- Joins the inner ends of three 625 A transformer coils to one neutral terminal, which takes up to 1250 A.
- Datum: the bar's centre, y along it, z upward.
- Coil bars: 45 mm wide, centred at y = -270, 0 and 270, lapping from z = -40 to 40. Each may stand up to 4 mm off its place; their bolt holes are 14 mm.
- Terminal: 90 mm wide, centred at y = 165, with bolts at y = 142.8 and 187.2.
- All joints use M10 bolts at z = ±20.
- Keep the section at least twice a line bar's 450 mm².
- Cooling: inlet air below the coils.
- 400 a year.

Current and the laps settle nearly everything. An 80 × 12 mm flat of 6101-T6 aluminium has 960 mm², 2.1 times a line bar. Even with the full 1250 A in one stretch it carries 1.3 A/mm². Across a pair of holes (80 - 28) × 12 = 624 mm² remains, so the density can reach 1250 / 624 = 2.0 A/mm² there, but only over a few millimetres and beside a lapped bar that shares the current.

The 80 mm height matches the laps. The length of 590 mm covers the outer coil bars, whose edges lie at ±292.5.

Ten holes, two for each bolt column, are 14 mm for M10. With 2 mm of play here and 2 in the coil bar's own hole, a bar can stand 4 mm off and still be bolted. The piece is sawn from flat stock, drilled in a jig and tinned for the joints. It needs no bend.

CAD program (build123d, mm):

```python
"""Neutral bar."""

from build123d import *

LEG_PITCH = 270
LEG_YS = (-LEG_PITCH, 0, LEG_PITCH)
NEMA_PITCH = 44.45
BAR_Y = 30
FLOAT_HOLE = 14  # for M10 under wide washers, in both halves of a joint: a coil's bar may stand 4 off its place
NEUTRAL_LENGTH, NEUTRAL_HEIGHT, NEUTRAL_THICK, NEUTRAL_Z, LAP_PITCH = 590, 80, 12, 420, 40
X0_Y = 135
BRACKET_PITCH = 30
BOTH = (-1, 1)
NEMA_PAIR, BOLT_PAIR = ([s * pitch / 2 for s in BOTH] for pitch in (NEMA_PITCH, BRACKET_PITCH))
X0_RAIL_YS, X0_PAD_YS = ([X0_Y + v for v in pair] for pair in (BOLT_PAIR, NEMA_PAIR))
LAP_YS = [y - BAR_Y for y in LEG_YS] + X0_PAD_YS
LAP_ZS = [NEUTRAL_Z + s * LAP_PITCH / 2 for s in BOTH]


def flat_bar(thickness, width, top, bottom, holes):
    """A flat that stands with its back on x = 0; holes as y, z, diameter."""
    with BuildPart() as part:
        with BuildSketch(Plane.YZ):
            with Locations((0, (top + bottom) / 2)):
                Rectangle(width, top - bottom)
            for y, z, hole in holes:
                with Locations((y, z)):
                    Circle(hole / 2, mode=Mode.SUBTRACT)
        extrude(amount=thickness)
    return part.part


holes = [(y + BAR_Y, z - NEUTRAL_Z, FLOAT_HOLE) for y in LAP_YS for z in LAP_ZS]

result = flat_bar(NEUTRAL_THICK, NEUTRAL_LENGTH, NEUTRAL_HEIGHT / 2, -NEUTRAL_HEIGHT / 2, holes)
```
